- Braces the foot of the right-hand upright on a router's travelling bridge, and holds it once the bridge has been squared.
- Datum: the corner where the upright's front face meets the flat base plate in front of it.
- Base plate: 6 mm steel, reaching 110 forward, with one M8 hole 46 forward.
- Upright: 5 mm steel, with M8 holes 65 and 95 up. All three holes lie in one vertical plane, 37 in from the upright's outer side.
- Another M8 screw sits in the upright 27 up and 7 further in. Its 13 mm head stands 8 out and must stay reachable from the front.
- Squaring takes up to 4 mm of sideways movement.
- Load: 400 N at the cutter lifts the foot screw with up to 550 N.
- 60 a year.

The bracket must be loose sideways while the bridge is squared, and rigid after that. It is one piece of 4 mm steel, laser-cut and folded: an upright web across the corner, with a 50 mm tab on each leg.

The holes are slots of 18 x 9 that run sideways and give 5 mm each way. Friction then holds the setting. An M8 screw at 15 N m presses with about 15 / (0.2 x 0.008) = 9.4 kN, and at a friction of 0.15 it holds 1.4 kN. The two screws on the upright share the 550 N.

Much more torque would crush the slot's edges. The head bears on only 26 mm² beside the slot, which is already 360 MPa of the 490 that they bear.

The upper tab starts 45 up, so a driver reaches the screw at 27. The lower one starts 27 forward, and the web is cut away between them. The legs end 100 forward and 110 up. The slot 76 forward has no hole under it in the base plate, and stays empty. Clamped faces stay unpainted.

The model, in CadQuery:

```python
"""Right foot bracket. x runs forward from the upright, y up from the base plate, z inward from the web's outer face."""

import math
import cadquery as cq

CLEAR = {3: 3.4, 4: 4.5, 5: 5.5, 6: 6.6, 8: 9, 12: 13.5}
BRACKET_T = 4
TAB_W, TAB_SLOT = 50, 27
FOOT_LEG = (27, 100, (46, 76))
POST_LEG = (45, 110, (65, 95))


def bend_radius(t):
    return t if t < 6 else 8


def knee(t):
    """From a bend's outer corner to where the flat ends."""
    return bend_radius(t) + t


def flange(workplane, t, width, length, corner):
    """A bend and the flat beyond it, with round corners; the workplane's y is up."""
    k, r = knee(t), bend_radius(t)
    s = math.sqrt(0.5)
    return (
        workplane
        .moveTo(k, 0)
        .threePointArc((k - k * s, k - k * s), (0, k))
        .lineTo(0, length)
        .lineTo(t, length)
        .lineTo(t, k)
        .threePointArc((k - r * s, k - r * s), (k, t))
        .close()
        .extrude(width)
        .faces(">Z")
        .edges("<X or >X" if workplane.plane.zDir.x else "<Y or >Y")
        .fillet(corner)
    )


t, k, (x0, x1, xs), (y0, y1, ys) = BRACKET_T, knee(BRACKET_T), FOOT_LEG, POST_LEG

web = (
    cq.Workplane("XY")
    .polyline([(x0, k), (x1, k), (x1, k + 2), (k + 2, y1), (k, y1), (k, y0)])
    .close()
    .extrude(t)
)
foot_tab = flange(cq.Workplane("YZ", origin=(x0, 0, 0)), t, x1 - x0, TAB_W, corner=10)
post_tab = flange(cq.Workplane("XZ", origin=(0, y1, 0)), t, y1 - y0, TAB_W, corner=10)

foot_slots = (
    cq.Workplane("XZ")
    .pushPoints([(x, TAB_SLOT) for x in xs])
    .slot2D(18, CLEAR[8], 90)
    .extrude(-t)
)
post_slots = (
    cq.Workplane("YZ")
    .pushPoints([(y, TAB_SLOT) for y in ys])
    .slot2D(18, CLEAR[8], 90)
    .extrude(t)
)

result = web.union(foot_tab).union(post_tab).cut(foot_slots).cut(post_slots)
```
